Five of these insulators, butted at 108 mm pitch on an earthed steel tray, carry the three phase bars of a 250 A distribution board and must hold them through a 25 kA fault, which pushes each bar sideways with 16 N per mm. From the tray's face and the module's centre, the bars are 20 x 5 mm at 35 mm centres with their undersides at 18 mm; six cross bars at 18 mm pitch leave both sides as pins of 5 x 1.5 mm, undersides at 31 mm, and must stay square while screwed down. The tray has 4 mm holes at (54, 36) and (-54, -36) mm, a cover's screw tubes land at 23 mm height and 56 mm each side, and breakers begin 69.5 mm from the centre; insulation needs 5.5 mm clearance and 6.3 mm creepage, the bars need cooling air in a 35 °C room; 15,000 a year.

Separate posts would leave the bars to bend between them in a fault, so each bar lies in a groove along the whole module. The groove is 20.6 mm wide and 5 mm deep, and its side takes 16 / 5 = 3.2 MPa. A round relief of 0.9 mm radius under each edge avoids a sharp corner.

I mould the base in PBT-GF30 V0, a stiff, flame-retardant insulator. It is hollow from behind in three bays, which keeps the walls near 2.5 mm. The four cross walls that remain tie the grooves together against the sideways force.

Under each bar runs an air channel 14 mm wide and 7 mm deep, so warm air can rise behind the copper. Ridges 14.4 mm wide separate the grooves, well over the creepage needed.

Six flared notches in each side wall, 5.4 mm wide at the bottom, hold the 5 mm pins square while the screws are tightened. Bosses take two screws from the tray and two from the cover.

The part in FreeCAD (millimetres):

```python
"""Busbar base."""

import math

import FreeCAD as App
import Part
from FreeCAD import Vector

WALL = 2.5
PILOT = 3
BOSS_D = 8
CORNER_R, ROOT_R = WALL / 2, WALL / 4  # inside radii of mouldings: between walls, and at ribs and bosses
PITCH = 18
WAYS = 6
MODULE_L = WAYS * PITCH
BUS_W = 130
PHASE_PITCH = 35
BAR_W = 20
BAR_T = 5
BAR_SEAT = 18
PHASES = (-PHASE_PITCH, 0, PHASE_PITCH)
BAR_TOP, GROOVE_W, CHANNEL_W, CHANNEL_FLOOR = BAR_SEAT + BAR_T, BAR_W + 0.6, BAR_W - 6, 11
SEAT_RELIEF = 0.9  # radius and depth of the round relief under each edge of a phase bar
BRANCH_T = 1.5
DIP = 8
TOOTH_W = 5
TOOTH_H = BAR_TOP + DIP
BASE_TOP = TOOTH_H + BRANCH_T
BOSS_X = 56
BASE_SCREWS = [(s * 54, s * 2 * PITCH) for s in (1, -1)]
SIDES = (-1, 1)


def drafted(width, length, height, x=0, draft=1):
    """A block that narrows from its foot at z = 0 to its top."""
    inset = height * math.tan(math.radians(draft))
    a, b = width / 2, length / 2
    block = Part.makeWedge(-a, 0, -b, -b + inset, -a + inset, a, height, b, b - inset, a - inset)
    return block.rotated(Vector(0, 0, 0), Vector(1, 0, 0), 90).translated(Vector(x, 0, 0))


def trough(profile, floor):
    """A cutter along y, with rounded corners at its floor."""
    solid = Part.Face(profile).extrude(Vector(0, 2 * MODULE_L, 0))
    corners = [e for e in solid.Edges if abs(e.CenterOfMass.z - floor) < 0.001 and abs(e.CenterOfMass.y) < 0.001]
    return solid.makeFillet(CORNER_R, corners)


def base_cores():
    """The base is hollow from behind, in three bays; the ribs between them tie the grooves together in a short circuit."""
    bay = (MODULE_L - WALL) / 3
    spans = [(0, BUS_W - 2 * WALL, CHANNEL_FLOOR)]
    for edge, top in ((CHANNEL_W / 2 + WALL, BAR_SEAT - SEAT_RELIEF), (GROOVE_W / 2 + WALL, BAR_TOP)):
        spans += [(s * (a + b) / 2, b - a, top) for a, b in ((edge, PHASE_PITCH - edge), (PHASE_PITCH + edge, BUS_W / 2 - WALL)) for s in SIDES]
    blocks = [drafted(width, bay - WALL, top - WALL, x) for x, width, top in spans]
    core = blocks[0].multiFuse(blocks[1:]).removeSplitter()
    core = core.makeFillet(CORNER_R, [e for e in core.Edges if e.CenterOfMass.z > WALL])
    return [core.translated(Vector(0, y, 0)) for y in (-bay, 0, bay)]


groove, channel, inside = GROOVE_W / 2, CHANNEL_W / 2, BUS_W / 2 - WALL
base = drafted(BUS_W, MODULE_L - 0.2, BASE_TOP, draft=0.6)


def at(x, z):
    """A point of the profiles that run along y."""
    return Vector(x, -MODULE_L, z)


room = Part.makePolygon([
    at(-inside, BAR_TOP),
    at(inside, BAR_TOP),
    at(inside + 0.1, BASE_TOP),
    at(-inside - 0.1, BASE_TOP),
    at(-inside, BAR_TOP),
])
base = base.cut(trough(room, BAR_TOP))

# each bar lies on shoulders over an air channel
shoulder = groove - 2 * SEAT_RELIEF
relief_x, relief_z = groove - SEAT_RELIEF, BAR_SEAT - SEAT_RELIEF
step = Part.Wire([
    Part.makePolygon([
        at(-shoulder, BAR_SEAT),
        at(-channel, BAR_SEAT),
        at(-channel + 0.2, CHANNEL_FLOOR),
        at(channel - 0.2, CHANNEL_FLOOR),
        at(channel, BAR_SEAT),
        at(shoulder, BAR_SEAT),
    ]),
    Part.Arc(at(shoulder, BAR_SEAT), at(relief_x, relief_z), at(groove, BAR_SEAT)).toShape(),
    Part.makePolygon([
        at(groove, BAR_SEAT),
        at(groove + 0.1, BAR_TOP),
        at(-groove - 0.1, BAR_TOP),
        at(-groove, BAR_SEAT),
    ]),
    Part.Arc(at(-groove, BAR_SEAT), at(-relief_x, relief_z), at(-shoulder, BAR_SEAT)).toShape(),
])
bar_room = trough(step, CHANNEL_FLOOR)
base = base.cut([bar_room.translated(Vector(x, 0, 0)) for x in PHASES])

# flared notches hold each branch bar square while it is screwed down
notch_top = (TOOTH_W + 1.2) / 2
notch_foot = notch_top - BRANCH_T / math.tan(math.radians(75))
notch = Part.Face(Part.makePolygon([
    Vector(-BUS_W, -notch_top, BASE_TOP),
    Vector(-BUS_W, -notch_foot, TOOTH_H),
    Vector(-BUS_W, notch_foot, TOOTH_H),
    Vector(-BUS_W, notch_top, BASE_TOP),
    Vector(-BUS_W, -notch_top, BASE_TOP),
])).extrude(Vector(2 * BUS_W, 0, 0))
base = base.cut([notch.translated(Vector(0, (i - (WAYS - 1) / 2) * PITCH, 0)) for i in range(WAYS)])

# the bosses stand in the hollows
bosses, pilots = [], []
for x in (-BOSS_X, BOSS_X):
    bosses.append(Part.makeCone(BOSS_D / 2, BOSS_D / 2 + 0.2, 13, Vector(x, 0, BAR_TOP - 13)))
    pilots.append(Part.makeCone(PILOT / 2 - 0.06, PILOT / 2 + 0.06, 10.5, Vector(x, 0, BAR_TOP - 10.5)))
for x, y in BASE_SCREWS:
    bosses.append(Part.makeCone(BOSS_D / 2, BOSS_D / 2 + 0.25, BAR_TOP, Vector(x, y, 0)))
    pilots.append(Part.makeCone(PILOT / 2 + 0.05, PILOT / 2 - 0.15, BAR_TOP - 3, Vector(x, y, 0)))
base = base.cut([core.cut(bosses) for core in base_cores()])
base = base.cut(pilots)

level = [e for e in base.Edges if not e.Degenerated and abs(e.CenterOfMass.z - (BAR_TOP - WALL)) < 0.001]
result = base.makeFillet(ROOT_R, [e for e in level if isinstance(e.Curve, Part.Circle)])
Part.show(result)
```
